We need the piece between a machine foot and a concrete floor. The machine has six feet and we build 20 a year, so 120 pieces.

Take the midpoint between the foot's two levelling studs as datum. The studs are M20, 130 mm apart along the machine, and must be held upright by this piece. An M24 jack bolt presses down on it at the datum. The foot above is 270 mm long, centred on the datum, with its underside 75 mm above the floor. The machine's side cover stands 54 mm inboard of the stud line and rises above it.

The worst foot presses down with 20 kN; the far ones pull up with as much as 6 kN when the machine reaches out. The holes in the concrete are drilled with the machine already standing in place. Along one side a cable trough will hang over these pieces, 242 mm above the floor; it goes on after they are anchored.

The pull decides this piece, since the concrete takes the push directly. I use a flat S235 plate, 480 × 170 × 20 mm, cut from stock and drilled.

Two M20 threads hold the studs. The 20 mm thickness gives them one diameter of thread. Four 20 mm holes take M16 resin anchors, 430 mm apart along the machine and 120 mm across. Lengthwise they lie 80 mm beyond the ends of the foot. The inner pair is 44 mm from the side cover, so a hammer drill reaches all four with the machine in place. Its bit must pass the plate too: an M16 resin anchor needs an 18 mm hole in the concrete, 0.5 mm more than the usual 17.5 mm clearance hole would let through. At 20 mm the bit has 1 mm to spare all round, and the anchor's 30 mm washer still covers the hole.

Under 6 kN of pull, each stud lifts with 3 kN, 150 mm from the nearest anchors. If only the half of the plate nearest the studs works, 65 mm of steel remains beside a stud hole: 3,000 × 150 / (65 × 20² / 6) = 104 MPa, less than half of yield.

The model, in FreeCAD:

```python
"""Floor plate. The origin is the middle of its underside; the datum between the studs lies at y = -50, and the machine toward -y.

FLOOR_PLATE_Y and STUD_Y are measured from the machine's middle.
"""

import FreeCAD as App
import Part
from FreeCAD import Vector

FLOOR_PLATE, FLOOR_PLATE_Y = (480, 170, 20), 555  # a hammer drill passes the side covers to all four anchors
ANCHOR_INSET, ANCHOR_HOLE = 25, 20  # M16 resin anchors, whose 18 mm bit goes through the plate
STUD_X = 65
STUD_Y = 505


def grid(dx, dy, x=0, y=0):
    return [(x + a * dx / 2, y + b * dy / 2) for a in (-1, 1) for b in (-1, 1)]


def both_halves(half, z=0):
    return [(u, v - z) for u, v in half] + [(-u, v - z) for u, v in reversed(half)]


def through(points, d, t):
    return [Part.makeCylinder(d / 2, t, Vector(x, y, 0)) for x, y in points]


FLOOR_STUDS = both_halves([(STUD_X, STUD_Y)], FLOOR_PLATE_Y)

length, width, t = FLOOR_PLATE
plate = Part.makeBox(length, width, t, Vector(-length / 2, -width / 2, 0))
plate = plate.cut(through(FLOOR_STUDS, 20, t))
plate = plate.cut(through(grid(length - 2 * ANCHOR_INSET, width - 2 * ANCHOR_INSET), ANCHOR_HOLE, t))

result = plate
Part.show(result)
```
